Two small motors drive a toy's wheels through worms in an open-topped ABS housing. This part closes it and carries the circuit board. Datum: the housing's joint face, z up; x forward, with the axle at x 4; y left from the middle.

- Housing: x -3.6 to 10.3, y ±10.55; screw holes at x -1 and 8, peg holes of 1.52 mm at x -4.7 and 13.5, all at y 0
- Motors: 6 x 12 mm, axes at z 0, y ±5, from x 5.4; worms of 4.2 mm at x 1.8
- Gear pins: 1 mm, along y at x 1.8, z -5.4, in slots open at the top; must be held down
- Board: underside at z 4.3, screws at x -6.8 and 3.5; a button at x 12.2 presses on it
- Right tyre: y -11.5 to -14.5; its top is 3.3 mm below the joint; four loose wires pass above it
- Keep hair out
- 100,000 a year

Everything to be held lies on, below or above one flat joint, so a single ABS moulding, parted on that face, can do all of it.

The plate is 1.1 mm thick. Two half barrels rise from it over the motors and worms, with 0.05 mm round the motors. Fingers reach 4.9 mm down to the gear pins and shut their slots, which saves any fixing for the pins. Two 1.4 mm pegs locate the cover before its two screws go in.

On top, two posts of 3.6 mm carry the board at 4.3 mm. Their pilot holes run right through, which suits a core pin. A thin cross rib at x 12.2 props the board directly under the button, ahead of the front post, where it would otherwise bend at each press.

On the right the plate runs out to y -15 as a wing. It lies between the loose wires and the tyre.

The part in FreeCAD (millimetres):

```python
"""Gear cover. Here z = 0 is the floor that the toy stands on; the joint face lies at MOTOR_Z, 18.3 mm up."""

import math
import FreeCAD as App
import Part
from FreeCAD import Vector

HORN_X = 12.2
MODULE = 0.3
GEAR_N, PINION_N, WHEEL_N, WORM_D = 30, 9, 24, 3.6
AXLE_X = 4
AXLE_Z = 7.5
PIN_LEAN = 22
PIN_D = 1
SEAT_PLAY = 0.02
CENTRES = MODULE * (GEAR_N + PINION_N) / 2
PIN_X, PIN_Z = AXLE_X - CENTRES * math.sin(math.radians(PIN_LEAN)), AXLE_Z + CENTRES * math.cos(math.radians(PIN_LEAN))
MOTOR_D = 6
MOTOR_X, MOTOR_Y, MOTOR_Z = 5.4, 5, PIN_Z + (MODULE * WHEEL_N + WORM_D) / 2
CASE_X0 = -3.6
CASE_X1 = 10.3
CASE_Y = 10.55
CASE_T = 1.1
THRUST_Y, SPINE_Y = 8.2, 2
CASE_SCREWS, CASE_PEGS, PEG_D = (-1, 8), (-4.7, 13.5), 1.4
COVER_T, COVER_X, COVER_SEAT, WING_Y = 1.1, 15.2, 20.7, 15
PILOT_D = 1.35
CLEAR_D = 1.9
BOSS_D = 3.6
BOARD_Z = 22.6
SPEAKER_X = -6.8
BOARD_SCREWS = (SPEAKER_X, 3.5)
SIDES = (1, -1)


def barrels(radius, x0, x1):
    """Upper half cylinders about both motor axes."""
    halves = []
    for side in SIDES:
        y = side * MOTOR_Y
        start, end = Vector(x0, y + radius, MOTOR_Z), Vector(x0, y - radius, MOTOR_Z)
        arc = Part.Arc(start, Vector(x0, y, MOTOR_Z + radius), end).toShape()
        wire = Part.Wire([arc, Part.LineSegment(end, start).toShape()])
        halves.append(Part.Face(wire).extrude(Vector(x1 - x0, 0, 0)))
    return halves


def rounded_plate(x0, x1, y0, y1, radius):
    """Plate on the joint face with rounded corners."""
    box = Part.makeBox(x1 - x0, y1 - y0, COVER_T, Vector(x0, y0, MOTOR_Z))
    return box.makeFillet(radius, [e for e in box.Edges if e.BoundBox.ZLength > COVER_T / 2])


def tapered_block(x, y, z, length, width, height, taper):
    """Block centred on x, y that narrows upwards by the taper angle."""
    wires = []
    for rise in (0, height):
        inset = rise * math.tan(math.radians(taper))
        dx, dy = length / 2 - inset, width / 2 - inset
        corners = [Vector(x + i * dx, y + j * dy, z + rise) for i, j in ((-1, -1), (1, -1), (1, 1), (-1, 1))]
        wires.append(Part.makePolygon(corners + corners[:1]))
    return Part.makeLoft(wires, True, True)


pin_top = PIN_Z + (PIN_D + SEAT_PLAY) / 2

cover = rounded_plate(CASE_X0, CASE_X1, -CASE_Y, CASE_Y, 1.5)
solids = [
    rounded_plate(BOARD_SCREWS[0] - 2, COVER_X, -2.3, 2.3, 1.9),
    rounded_plate(0, CASE_X1, -WING_Y, 0, 1.5),  # a wing that keeps the loose wires off the right tyre
]
cover = cover.multiFuse(solids).removeSplitter()

solids = barrels(MOTOR_D / 2 + CASE_T, CASE_X0 + 1, COVER_X)
for x in CASE_SCREWS:
    solids.append(Part.makeCylinder(BOSS_D / 2, COVER_SEAT - MOTOR_Z, Vector(x, 0, MOTOR_Z)))
# posts for the board, and a prop where the button presses on it
for x in BOARD_SCREWS:
    solids.append(Part.makeCone(BOSS_D / 2 + 0.06, BOSS_D / 2, BOARD_Z - MOTOR_Z, Vector(x, 0, MOTOR_Z)))
solids.append(tapered_block(HORN_X, 0, MOTOR_Z + 0.5, 1.2, 2 * MOTOR_Y + 1, BOARD_Z - MOTOR_Z - 0.5, 1))
cover = cover.multiFuse(solids).removeSplitter()

# room for the worms, the shafts and the motors
for room in (
    barrels(MOTOR_D / 2 - 0.05, CASE_X0 + 2, MOTOR_X - 1.1)
    + barrels(1, MOTOR_X - 2, MOTOR_X + 1)
    + barrels(MOTOR_D / 2 + 0.05, MOTOR_X, COVER_X + 1)
):
    cover = cover.cut(room)

# fingers that hold the pins down, and pegs
finger_h = MOTOR_Z - pin_top + 0.1
solids = [tapered_block(PIN_X, 0, pin_top, 1.1, 2 * SPINE_Y - 0.2, finger_h, -0.55)]
for side in SIDES:
    solids.append(tapered_block(PIN_X, side * (THRUST_Y + 0.55), pin_top, 2.2, 1.1, finger_h, -0.55))
for x in CASE_PEGS:
    solids.append(Part.makeCone(PEG_D / 2 - 0.2, PEG_D / 2, 0.3, Vector(x, 0, MOTOR_Z - 1.5)))
    solids.append(Part.makeCylinder(PEG_D / 2, 1.3, Vector(x, 0, MOTOR_Z - 1.2)))
cover = cover.multiFuse(solids).removeSplitter()

for x in CASE_SCREWS:
    cover = cover.cut(Part.makeCylinder(CLEAR_D / 2, 4, Vector(x, 0, MOTOR_Z)))
for x in BOARD_SCREWS:
    cover = cover.cut(Part.makeCone(PILOT_D / 2 - 0.03, PILOT_D / 2 + 0.03, BOARD_Z - MOTOR_Z, Vector(x, 0, MOTOR_Z)))
    cover = cover.cut(Part.makeCone(PILOT_D / 2, PILOT_D / 2 + 0.2, 0.3, Vector(x, 0, BOARD_Z - 0.3)))

result = cover.removeSplitter()
Part.show(result)
```
